- Job: clamp the inner ring of a ball bearing to the top end of an upright worm, so that the worm hangs from the bearing.
- Bearing: 8 mm bore, 7 mm wide. Its inner ring measures 12.1 mm across the top face; the outer ring starts at 12.2 mm and stands still.
- Worm: a 7.99 mm journal fills the bore from below and ends 3.0 mm under the ring's top face. A shoulder on the worm meets the ring's lower face. The journal's end is tapped M3, 7 mm deep.
- Above: a rubber pad lies 2 mm over the bearing, and nothing may touch it.
- Load: the worm pulls down with 600 N in an even grip, 680 N at worst.
- Slow turning, indoors, some grease. 50 a year.

The whole pull of the worm goes through this piece into the bearing's inner ring, so I turn it from 303 stainless bar rather than use a loose washer.

A 12 mm rim, 1.2 mm thick, covers the inner ring and stays clear of the outer one. At 680 N it shears over π x 8 x 1.2 = 30 mm², which is 23 MPa. It leaves 0.8 mm under the rubber pad.

Below the rim a 7.99 mm plug centres the cap in the bore. It is 2.7 mm long where 3.0 mm is free. The 0.3 mm gap makes sure that the screw clamps the ring between rim and shoulder, and doesn't merely press the cap onto the journal.

A countersunk M3 screw keeps the top flat. The countersink is deeper than the rim, and the plug gives it the material it needs. A 0.4 mm chamfer leads the plug in.

The part in FreeCAD (millimetres):

```python
"""Worm cap. With z = 0 at its top."""

import FreeCAD as App
import Part
from FreeCAD import Vector

LEAD_IN = 0.4
DECK_T = 8
POST_L = 76.2
UPPER_Z = DECK_T + POST_L
DECK_TOP = UPPER_Z + DECK_T
M3_CLEAR, M3_SINK_D = 3.4, 6.72
SERVO_Z = (-3.8, 31.7)
HORN_T = 2.8
HORN_GAP = 0.6
HORN_Z = DECK_TOP + SERVO_Z[1] + HORN_GAP + HORN_T
WORM_L = UPPER_Z + 87.2 - HORN_Z
POST_SOCKET = 1
PALM_Z = DECK_TOP + POST_L - POST_SOCKET
HANGER_BORE = 8
HANGER_W = 7
JOURNAL_D = HANGER_BORE - 0.01
SHOULDER_Z = PALM_Z - HORN_Z
CAP_D, CAP_RIM, CAP_GAP = 12, 1.2, 0.3
CAP_H = SHOULDER_Z + HANGER_W + CAP_RIM - WORM_L - CAP_GAP

cap = Part.makeCylinder(JOURNAL_D / 2, CAP_H, Vector(0, 0, -CAP_H))
bottom = [e for e in cap.Edges if abs(e.CenterOfMass.z + CAP_H) < 0.01]
cap = cap.makeChamfer(LEAD_IN, bottom)
cap = cap.fuse(Part.makeCylinder(CAP_D / 2, CAP_RIM, Vector(0, 0, -CAP_RIM))).removeSplitter()

# 90 degree countersink: the cone is as high as its radius
sink_r = M3_SINK_D / 2
cap = cap.cut(Part.makeCylinder(M3_CLEAR / 2, CAP_H + 2, Vector(0, 0, -CAP_H - 1)))
cap = cap.cut(Part.makeCone(0, sink_r, sink_r, Vector(0, 0, -sink_r)))

result = cap.removeSplitter()
Part.show(result)
```
